A robot's upper arm turns between two cheeks. A reducer carries one side; this piece carries the other side's bearing and lets the wires through.

Distances run inward from the cheek's outer face, along the joint axis:
- Cheek: 79 H7 bore, six tapped M3 holes on an 86 circle.
- Bearing: 60 bore, 10 wide, from 15 to 25, its outer ring in the arm. The inner ring is 66 across.
- A wave washer, 60.3 x 65.5, preloads the inner ring from the cheek's side and needs a 2 mm gap.
- A wire bundle 9.8 thick passes through on a radius of 22 about the axis, and moves as the joint turns.
- Radial load up to 900 N when the base accelerates hard.
- The piece goes in last, from outside. 300 a year, enclosed.

The wires set the inside: 22 + 4.9 = 26.9 mm radius, so the bore is 54 mm. Under a 60 mm bearing that leaves a 3 mm wall. In C45 steel it is ample. At the journal's root, 900 N at a 7 mm lever on a 60/54 tube gives about 1 N/mm².

All surfaces are round about one axis, so it is turned from tube, drilled in a jig and blackened. From outside inward there is a 92 mm flange, 3 thick, with six screw holes; a 79 mm pilot, 5 long; a 66 mm collar; and the 60 mm journal.

The collar ends at 13 mm, 2 short of the bearing, which gives the wave washer its gap. The journal is 0.02 under size, so the inner ring can slide and take the preload. The bore's outer edge has a 4 mm chamfer and the inner one 1 mm, so moving wires meet no sharp corner.

The part in build123d (millimetres):

```python
"""J2 stub."""

import math
from typing import NamedTuple
from build123d import *

Z = Vector(0, 0, 1)
LEAD_IN = 0.5
PLAY = 0.03  # pilots, off the shaft
BEARING_SLIP = 0.02
WAVE_GAP = 2
PITCH = {3: 0.5, 4: 0.7, 5: 0.8, 10: 0.75}
CLEARANCE = {3: 3.4, 4: 4.5, 8: 9, 10: 10.2}


class Bearing(NamedTuple):
    bore: float
    outside: float
    width: float
    shoulder_d: float
    inner_ring_d: float


BEARING_6812 = Bearing(60, 78, 10, 73, 66)
BEARING_6810 = Bearing(50, 65, 7, 61, 55)
BEARING_6808 = Bearing(40, 52, 7, 49, 44)
CHEEK_OUT = 56
HUB_HALF = 41
FORK_OUT = 40
WRIST_HALF = 30.5
NOTCH = 11
STUB = {2: (BEARING_6812, 92, 86, 79, 6), 3: (BEARING_6810, 80, 74, 66, 6), 5: (BEARING_6808, 70, 64, 56, 4)}  # bearing, flange, bolt circle, pilot, screws
STUB_FLANGE, STUB_PILOT, STUB_WALL = 3, 5, 3


def plan_view(u, v, level):
    return Vector(u, v, level)


def polar(r, angle):
    return r * math.cos(math.radians(angle)), r * math.sin(math.radians(angle))


def arcs(chain, inset=0):
    """Start, middle and end of each arc of an outline."""
    normals = []
    for (u0, v0, r0), (u1, v1, r1) in zip(chain, chain[1:] + chain[:1]):
        normals.append(math.atan2(v1 - v0, u1 - u0) - math.acos((r0 - r1) / math.hypot(u1 - u0, v1 - v0)))
    found = []
    for k, (u, v, r) in enumerate(chain):
        start, end = normals[k - 1], normals[k]
        sweep = (end - start) % math.tau if r > 0 else -((start - end) % math.tau)
        found.append([(u + (r - inset) * math.cos(start + sweep * t), v + (r - inset) * math.sin(start + sweep * t)) for t in (0, 0.5, 1)])
    return found


def outline(chain, level=0, inset=0, view=plan_view):
    corners = [[view(*p, level) for p in arc] for arc in arcs(chain, inset)]
    edges = []
    for arc, following in zip(corners, corners[1:] + corners[:1]):
        edges += [Edge.make_three_point_arc(*arc), Edge.make_line(arc[2], following[0])]
    return Wire(edges)


def curved_slot(r, width, half_angle, middle=0):
    return Face(Wire([Edge.make_three_point_arc(*(polar(r, middle + k * half_angle) for k in (-1, 0, 1)))]).offset_2d(width / 2))


def prism(view, chain, start, end, inset=0):
    return Solid.extrude(Face(outline(chain, start, inset, view)), view(0, 0, end - start))


def block(x0, x1, y0, y1, z0, z1):
    return Solid.make_box(abs(x1 - x0), abs(y1 - y0), abs(z1 - z0), Plane((min(x0, x1), min(y0, y1), min(z0, z1))))


def spun(profile, at=(0, 0, 0), along=Z):
    """A body of revolution from corners (radius, height)."""
    plane = Plane(at, z_dir=along)
    corners = [plane.from_local_coords((r, 0, z)) for r, z in profile]
    return Solid.revolve(Face(Wire.make_polygon(corners)), 360, Axis(at, along))


def chamfered(corners):
    """Turning profile from corners (radius, height) or (radius, height, chamfer)."""
    points = []
    for before, corner, after in zip(corners[-1:] + corners[:-1], corners, corners[1:] + corners[:1]):
        if len(corner) == 2:
            points.append(corner)
            continue
        for other in (before, after):
            t = corner[2] / math.dist(corner[:2], other[:2])
            points.append((corner[0] + (other[0] - corner[0]) * t, corner[1] + (other[1] - corner[1]) * t))
    return points


def section(profile):
    return Face(Wire.make_polygon([(r, 0, z) for r, z in profile]))


def circle_of(plane, pcd, count, start=0, z=0):
    return [plane.from_local_coords((*polar(pcd / 2, start + k * 360 / count), z)) for k in range(count)]


class Cut(NamedTuple):
    """A machined feature. Its spots lie on the face that it starts from; out is that face's normal."""
    kind: str  # face, seat (H7), bore, back (a face behind a hole), pocket, slot (between its two spots), notch, track, drill, sink, ream, tap, tap through
    name: str
    spots: list
    out: Vector
    d: float
    depth: float
    cored: float = 0  # the hole that is there before, or above a thread
    shape: tuple = ()  # of a pocket: view, outline, level; of notches: the way that each opens; of a track round z: radius, half angle, direction of its middle


def drill_point(d):
    return d / 2 / math.tan(math.radians(59))


def pilot_hole(cut):
    """Diameter and full depth of the hole that is drilled for a feature."""
    if cut.kind.startswith("tap"):
        return round(cut.d - PITCH[cut.d], 1), thread_depth(cut) + 1.8 * PITCH[cut.d]
    return (cut.d - 0.2, cut.depth + 0.7) if cut.kind == "ream" else (cut.d, cut.depth)


def thread_depth(cut):
    return cut.depth + (2.2 * PITCH[cut.d] if cut.kind == "tap through" else 0)


def cutters(cut):
    r = cut.d / 2
    if cut.kind == "face":
        a, b = cut.spots[0], cut.spots[1] + cut.out * cut.depth
        return [block(a.X, b.X, a.Y, b.Y, a.Z, b.Z)]
    if cut.kind == "pocket":
        view, chain, level = cut.shape
        return [Solid.extrude(Face(outline(chain, level, view=view)), cut.out * -cut.depth)]
    if cut.kind == "slot":
        return [Solid.extrude(Face(outline([(p.X, p.Y, r) for p in cut.spots], cut.spots[0].Z)), cut.out * -cut.depth)]
    if cut.kind == "notch":
        return [prism(plan_view, [(p.X, p.Y, r), (p.X + u, p.Y + v, r)], p.Z, p.Z - cut.depth) for p, way in zip(cut.spots, cut.shape) for u, v in [polar(NOTCH, way)]]
    if cut.kind == "track":
        return [Solid.extrude(Pos(cut.spots[0]) * curved_slot(cut.shape[0], cut.d, *cut.shape[1:]), cut.out * -cut.depth)]
    if cut.kind == "seat":
        profile = [(0, 0), (r + LEAD_IN, 0), (r, LEAD_IN), (r, cut.depth), (0, cut.depth)]
    elif cut.kind in ("bore", "back"):
        profile = [(0, 0), (r, 0), (r, cut.depth), (0, cut.depth)]
    elif cut.kind == "sink":
        profile = [(0, 0), (r, 0), (0, r)]
    else:
        d, depth = pilot_hole(cut)
        full = [(r, 0), (r, thread_depth(cut)), (d / 2, thread_depth(cut))] if d < cut.d else [(r, 0)]
        profile = [(0, 0), *full, (d / 2, depth), (0, depth + drill_point(d))]
    return [spun(profile, spot, -cut.out) for spot in cut.spots]


def machine(cuts):
    """Takes the features off the part being built, one after another."""
    for cut in cuts:
        add(cutters(cut), mode=Mode.SUBTRACT, clean=False)


STUB_REACH = {2: CHEEK_OUT - HUB_HALF, 3: CHEEK_OUT - HUB_HALF, 5: FORK_OUT - WRIST_HALF}


def stub_profile(j):
    bearing, flange_d, _, pilot_d, _ = STUB[j]
    bore, journal, pilot, reach = bearing.bore / 2 - STUB_WALL, (bearing.bore - BEARING_SLIP) / 2, (pilot_d - PLAY) / 2, STUB_REACH[j]
    collar, shoulder = bearing.inner_ring_d / 2, reach - WAVE_GAP
    return chamfered([(flange_d / 2, -STUB_FLANGE, LEAD_IN), (flange_d / 2, 0), (pilot, 0), (pilot, STUB_PILOT, LEAD_IN), (collar, STUB_PILOT), (collar, shoulder), (journal, shoulder),
                      (journal, reach + bearing.width, LEAD_IN), (bore, reach + bearing.width, 1), (bore, -STUB_FLANGE, 4)])


def stub_cuts(j):
    return [Cut("drill", "screw holes", circle_of(Plane.XY, STUB[j][2], STUB[j][4], z=-STUB_FLANGE), -Z, CLEARANCE[3], STUB_FLANGE + 0.5)]


j = 2

with BuildPart() as stub:
    revolve(section(stub_profile(j)), Axis.Z)
    machine(stub_cuts(j))

result = stub.part
```
